This housing holds the two bearings on which a forestry head turns under its neck. Heights are from the top face of the frame's deck, on the axis of rotation.

- Deck: 15 mm thick, bore 148.2 mm, six M12 threads at radius 88 mm, at 55, 90, 125, 235, 270 and 305° from x.
- Upper taper bearing 80 × 125 × 29 mm, underside at -33 mm. Lower one 70 × 110 × 25 mm, underside at -188 mm. They are mounted back to back.
- Shaft seal 125 mm outside and 12 mm wide, from +2 to +14 mm.
- A sheet steel shield, 104 mm across, is clamped under the lower bearing's inner ring; its lip runs on the outer ring's face and seals the bearing from below.
- A grease nipple M8x1 faces +x at -98 mm.
- A sensor bracket hangs from the lower end by two M6 screws at radius 62.5 mm, on the y axis.
- The frame hangs from the lower bearing: 31 kN with jerks. Turning moment 1,000 N m.
- Mud and rain; 150 a year.

Everything here is round about one axis, so I turn it from hollow S355 bar.

The weight pulls the housing down on the lower bearing's outer ring. The bore steps from 110 to 100 mm above that ring. The step has about 1,650 mm², so 31 kN gives 19 MPa. A second step, under the upper bearing, takes the preload from the other side.

Above it the bore stays at 125 mm to the top, so one cut makes the seats of bearing and seal.

A flange of 200 × 15 mm lies on the deck and takes the six bolts. The body is 148 mm across where it sits in the deck, then narrows to 140 mm. That still leaves a ring 15 mm thick round the lower bearing, and the two M6 threads stand in its middle.

The nipple's way crosses the 20 mm wall into the space between the bearings, so one greasing reaches both.

The part in FreeCAD (millimetres):

```python
"""Rotator housing. z runs up the axis of rotation; z = 0 lies 232 mm above the top face of the deck."""

import math
import FreeCAD as App
import Part
from FreeCAD import Vector

DRILL_POINT = 0.3  # of the diameter, at 118 degrees
PITCH = {3: 0.5, 4: 0.7, 5: 0.8, 6: 1, 8: 1.25, 10: 1.5, 12: 1.75, 16: 2, 24: 3}
CLEAR = {3: 3.4, 4: 4.5, 5: 5.5, 6: 6.6, 8: 9, 10: 11, 12: 13.5, 16: 17.5, 24: 26}
PLUS_Z = Vector(0, 0, 1)
MINUS_X = Vector(-1, 0, 0)
MINUS_Z = Vector(0, 0, -1)
HOUSING_D, HOUSING_FLANGE_D, HOUSING_FLANGE_T, HOUSING_BOTTOM, HOUSING_BOLT_R = 148, 200, 15, -420, 88
UPPER_BEARING = (80, 125, 29)
UPPER_BEARING_Z = -265
CUP_FIT = 0.05
HOUSING_NIPPLE_Z = -330
LOWER_BEARING = (70, 110, 25)
BRIDGE_SCREW_R = 62.5
DECK_TOP = -232


def polar(r, angle):
    return r * math.cos(math.radians(angle)), r * math.sin(math.radians(angle))


def circle_of(count, r, start=0):
    return [polar(r, start + 360 * k / count) for k in range(count)]


def lathe_points(outside, inside=()):
    """The closed half section (r, z) of a turned piece, from its steps (diameter, z) in rising z; a third number chamfers that corner."""
    inside = inside or [(0, outside[0][1]), (0, outside[-1][1])]
    steps = [*outside, *reversed(inside)]
    corners = [Vector(step[0] / 2, 0, step[1]) for step in steps]
    points = []
    for k, step in enumerate(steps):
        here = corners[k]
        neighbours = [corners[i % len(corners)] for i in (k - 1, k + 1)]
        points += [here + (p - here).normalize() * step[2] for p in neighbours] if len(step) > 2 else [here]
    return points + points[:1]


def section(outside, inside=()):
    return Part.Face(Part.makePolygon(lathe_points(outside, inside)))


def at(point, axis):
    """The place of a round piece whose z points along axis."""
    return App.Placement(point, App.Rotation(PLUS_Z, axis))


def drilling(point, way, d, depth, thread=0, thread_depth=0):
    """A hole from point along way, of diameter d, with a metric thread at its mouth if one is given."""
    return {"at": point, "along": way, "d": d, "depth": depth, "thread": thread, "thread_depth": thread_depth}


def tapping(point, way, thread, depth):
    pitch = PITCH[thread]
    return drilling(point, way, round(thread - pitch + 0.001, 1), math.ceil(depth + 2.5 * pitch), thread, depth)


def drill(shape, *drillings):
    for hole in drillings:
        mouth = [(hole["thread"], -1), (hole["thread"], hole["thread_depth"]), (hole["d"], hole["thread_depth"])] if hole["thread"] else [(hole["d"], -1)]
        steps = [*mouth, (hole["d"], hole["depth"]), (0.01, hole["depth"] + DRILL_POINT * hole["d"])]
        tool = section(steps).revolve(Vector(0, 0, 0), PLUS_Z, 360)
        tool.Placement = at(hole["at"], hole["along"])
        shape = shape.cut(tool)
    return shape


HOUSING_TOP = DECK_TOP + HOUSING_FLANGE_T
LOWER_BEARING_TOP = HOUSING_BOTTOM + LOWER_BEARING[2]
HOUSING_BOLT_AT = [polar(HOUSING_BOLT_R, a) for a in (55, 90, 125, 235, 270, 305)]
ROTATOR_HOUSING = ([(HOUSING_D - 8, HOUSING_BOTTOM, 1), (HOUSING_D - 8, UPPER_BEARING_Z - 16), (HOUSING_D, UPPER_BEARING_Z - 8), (HOUSING_D, DECK_TOP), (HOUSING_FLANGE_D, DECK_TOP, 1), (HOUSING_FLANGE_D, HOUSING_TOP, 1)],
                   [(LOWER_BEARING[1] - CUP_FIT, HOUSING_BOTTOM, 1), (LOWER_BEARING[1] - CUP_FIT, LOWER_BEARING_TOP), (100, LOWER_BEARING_TOP), (100, UPPER_BEARING_Z - 4), (116, UPPER_BEARING_Z - 4),
                    (116, UPPER_BEARING_Z), (UPPER_BEARING[1] - CUP_FIT, UPPER_BEARING_Z), (UPPER_BEARING[1] - CUP_FIT, HOUSING_TOP, 1)])
HOUSING_HOLES = [drilling(Vector(x, y, HOUSING_TOP), MINUS_Z, CLEAR[12], HOUSING_FLANGE_T + 1) for x, y in HOUSING_BOLT_AT]
BRIDGE_SCREWS = circle_of(2, BRIDGE_SCREW_R, 90)
BRIDGE_TAPS = [tapping(Vector(x, y, HOUSING_BOTTOM), PLUS_Z, 6, 13) for x, y in BRIDGE_SCREWS]
HOUSING_GREASE_WAY = drilling(Vector(HOUSING_D / 2 - 4, 0, HOUSING_NIPPLE_Z), MINUS_X, 7, 22, 8, 9)

housing = section(*ROTATOR_HOUSING).revolve(Vector(0, 0, 0), PLUS_Z, 360)
housing = drill(housing, *HOUSING_HOLES, HOUSING_GREASE_WAY, *BRIDGE_TAPS)

result = housing
Part.show(result)
```
